Inside a drone, the battery slides forward over the electronics. Design the tray that guides and holds it. Datum: ground, centreline; y aft, z up.

The 30 g battery is 23 mm wide, underside z 22, y -21 to 43.6. A sprung barb below it, 10 mm wide and 0.8 deep, has its holding face at y 41.2. The battery must stay in through a 1 m drop.

Its plug stands ahead of it: body 10 x 4.5 mm from z 29.3, with a 12 mm flange, y -25 to -22.4. It drops in from above and takes the push of the battery.

Below lies the flight board, top z 11.5, 1 mm thick, over bosses at (±9.4, -20 and 0) for 1.7 x 6 mm screws. Its air pressure sensor, 1 mm high at (0, 4), needs an 8 mm square foam, 3.5 thick, pressed on it. A hot module lies at y 18 to 40; other parts there reach z 20.3. The body's tail, y 43, is open from z 16.7 up.

Quantity: 100,000 a year.

The tray stands on the flight board, so four screws can hold both. Its hollow legs reach down to z = 11.5 with the screw heads sunk inside. Each screw passes 1.1 mm of tray and 1 mm of board and keeps 3.9 mm for the boss.

The floor is 1.0 mm thick at z = 20.85 to 21.85, between the parts below and the battery. Side walls 23.2 mm apart guide the battery. The barb drops 0.65 mm into an opening at the tail. Behind it an apron runs down to z = 16.7, which stiffens the edge that holds the barb and closes the tail.

The plug drops into a notch in the front wall, and two angles behind its flange take the push. The floor alone is too weak under them for a drop on the nose. If the drone stops within 2 mm, the battery pushes with 0.03 x 9.81 x 1000 / 2 = 147 N, 10 mm above the floor. On a plain floor 25.4 mm wide and 1 mm thick (25.4 x 1² / 6 = 4.2 mm³), these 1470 N mm would give 350 MPa, and ABS yields near 40. So two ribs stand under the floor, right below the angles, 1.25 mm thick and 8 mm deep, at x = ±6 to ±7.25, from the front edge back to the rear legs and joined to all four legs.

Floor and ribs make a section of 45 mm² and 335 mm⁴, with its neutral plane 2.5 mm below the top. Ahead of the front legs the push bends it with 147 x 12.5 = 1840 N mm and also stretches it, so the top sees 1840 x 2.5 / 335 + 147 / 45 = 17 MPa of tension. Behind those legs the rear screws hold the tray down with 147 N, and the rear legs take half the push: 147 x 17 - 73.5 x 7.9 = 1920 N mm. There the ribs' lower edges see the highest pressure, 1920 x 6.5 / 335 - 73.5 / 45 = 36 MPa. The ribs end 1.35 mm above the flight board, whose designer is asked to keep parts under them no higher than 1.1 mm.

A drop on the tail throws the same 147 N on the edge behind the barb, which alone keeps the battery in. An edge that ended at the apron would be too weak as well. It bridges the 11 mm opening and, even with the whole apron helping, would be 5.15 mm high and 1.1 mm thick (5.15 x 1.1² / 6 = 1.04 mm³), so 147 x 11 / 8 = 202 N mm would give about 195 MPa. So the edge runs on aft to y = 46, across the tray's full width and 2 mm thick, from z = 19.85 to 21.85. It lies under the battery's latch, whose grip ridges begin at y = 47. At 4.5 mm deep (2 x 4.5² / 6 = 6.75 mm³) it sees 30 MPa.

Over the hot module the floor stays closed, but for the barb's opening at its rear end, and shields the battery; further forward, a window of 11 x 12 mm would let hardly any air through, as the battery lies 0.15 mm above it and covers it. So there is none: air rises beside the tray, and a closed floor shields the battery there too. A hollow pedestal squeezes the foam to 2.6 mm on the sensor.

All features stand up or down from the floor, so ABS moulds without slides.

CAD program (build123d, mm):

```python
"""Battery bay."""

import math
from build123d import *

WALL = 1.1
THIN = 1.0
DRAFT = 1
FIT = 0.1  # play between mouldings that are put together
LARGE = dict(d=1.7, length=6, head=3.2, high=1.41, pilot=1.35, clear=2.0, well=3.7, boss=3.7)
SEAM_TAIL = 16.7
TAIL_Y = 43
BOARD = (28, 59, 1.0)
BOARD_Z = 10.5
BOARD_SCREWS = [(x, y) for y in (-20, 0) for x in (9.4, -9.4)]
FOAM, FOAM_AT, FOAM_TOP = (8, 8, 3.5), (0, 4), 15.1  # squeezed by a quarter on the barometer, which stands 1 high
PACK_Y = (-21, 43.6)
PACK_SEAM = 29.3
BAY_HALF, BAY_FLOOR, BAY_SIDE, BAY_WALL_END = 11.7, 21.85, 29, 28
LATCH_W = 10
BARB_Y = 41.2
PLUG_W = 10
PLUG_H = 4.5


def span(u0, u1, v0, v1):
    return [(u0, v0), (u1, v0), (u1, v1), (u0, v1)]


def around(at, size):
    return span(at[0] - size[0] / 2, at[0] + size[0] / 2, at[1] - size[1] / 2, at[1] + size[1] / 2)


def inset(points, by):
    """The outline moved inward, with mitred corners."""
    points = [Vector(*p) for p in points]
    way = math.copysign(1, sum(a.cross(b).Z for a, b in zip(points, points[1:] + points[:1])))
    normals = [Vector(0, 0, way).cross(b - a).normalized() for a, b in zip(points, points[1:] + points[:1])]
    return [tuple(p + (m + n) * (by / (1 + m.dot(n))))[:2] for p, m, n in zip(points, normals[-1:] + normals, normals)]


def outline(points, level=0, r=0):
    wire = Wire.make_polygon([(u, v, level) for u, v in points])
    return Face(wire).fillet_2d(r, wire.vertices()).outer_wire() if r else wire


def tapered(points, start, end, draft=DRAFT, r=0, on=Plane.XY):
    """The outline at level start, drawn to level end; it shrinks on the way by the draft."""
    lean = abs(end - start) * math.tan(math.radians(draft))
    return Solid.make_loft([on * outline(points, start, r), on * outline(inset(points, lean), end, r)], ruled=True)


def peg(at, start, end, d, draft=DRAFT, on=Plane.XY):
    """A round boss or core pin, d across at level start; it shrinks on the way to level end by the draft."""
    length = abs(end - start)
    base = Plane(on.from_local_coords((*at[:2], start)), on.x_dir, on.z_dir * math.copysign(1, end - start))
    return Solid.make_cone(d / 2, d / 2 - length * math.tan(math.radians(draft)), length, base) if draft else Solid.make_cylinder(d / 2, length, base)


def pair(solid):
    return [solid, solid.mirror(Plane.YZ)]


def cut(*tools):
    add(list(tools), mode=Mode.SUBTRACT)


def well(at, seat, mouth, screw, on=Plane.XY):
    """Counterbore and clearance hole for a screw whose head bears at level seat."""
    way = math.copysign(1, seat - mouth)
    return peg(at, seat, mouth, screw["well"], -DRAFT, on).fuse(peg(at, seat - way * 0.1, seat + way * (WALL + 0.2), screw["clear"], 0, on))


def bay_wells():
    """What the cavity forms in the bay: the screw wells, and the hollow of the foam's pedestal."""
    return [*(well(p, BOARD_Z + BOARD[2] + WALL, BAY_FLOOR + 0.01, LARGE) for p in BOARD_SCREWS), tapered(inset(around(FOAM_AT, FOAM), WALL), FOAM_TOP + WALL, BAY_FLOOR + 0.01, -DRAFT)]


front, under, outer = PACK_Y[0] - 0.15, BAY_FLOOR - THIN, BAY_HALF + THIN
with BuildPart() as bay:
    add(tapered(span(-outer, outer, front - 5.4, BAY_WALL_END), under, BAY_FLOOR, 0))
    add(tapered(span(-BAY_HALF + FIT, BAY_HALF - FIT, BAY_WALL_END, TAIL_Y - 0.3), under, BAY_FLOOR, 0))
    add(pair(tapered(span(BAY_HALF - 0.1, outer, -16, BAY_WALL_END), BAY_FLOOR, BAY_SIDE, 0.5)))
    add(tapered(span(-7, 7, front - 1.2, front), BAY_FLOOR, PACK_SEAM + PLUG_H, 0.5))
    cut(tapered(span(-PLUG_W / 2, PLUG_W / 2, front - 3, front + 3), PACK_SEAM, 40, -0.5))
    cheek_x, behind = PLUG_W / 2 + 1, PACK_Y[0] - 4  # two angles back the plug against the push of the battery
    angle = [(cheek_x, front), (cheek_x, behind), (cheek_x - 2, behind), (cheek_x - 2, behind - 1.25), (cheek_x + 1.25, behind - 1.25), (cheek_x + 1.25, front)]
    add(pair(tapered(angle, BAY_FLOOR, PACK_SEAM + PLUG_H, 0.5)))
    add(tapered(span(-BAY_HALF + FIT, BAY_HALF - FIT, BARB_Y, 46), BAY_FLOOR - 2, BAY_FLOOR, 0))  # edge that holds the barb; it ends short of the latch's grip ridges
    add(tapered(span(-BAY_HALF + FIT, BAY_HALF - FIT, TAIL_Y - 1.4, TAIL_Y - 0.3), BAY_FLOOR - 2, SEAM_TAIL, 0.5))  # apron that closes the tail
    add([peg(p, BOARD_Z + BOARD[2], under + 0.5, LARGE["well"] + 2 * THIN + 0.1, -DRAFT) for p in BOARD_SCREWS])
    add(pair(tapered(span(cheek_x, cheek_x + 1.25, front - 5.3, 1), under - 8, under + 0.5, -0.5)))  # ribs under the angles take the battery's push to the legs
    add(tapered(around(FOAM_AT, FOAM), FOAM_TOP, under + 0.5, -DRAFT))
    cut(*bay_wells())
    cut(tapered(span(-LATCH_W / 2 - 0.5, LATCH_W / 2 + 0.5, BARB_Y - 3, BARB_Y + 0.3), under - 2, BAY_FLOOR + 1, 0))  # the latch's catch; elsewhere the floor is closed, and shields the battery

result = bay.part
```
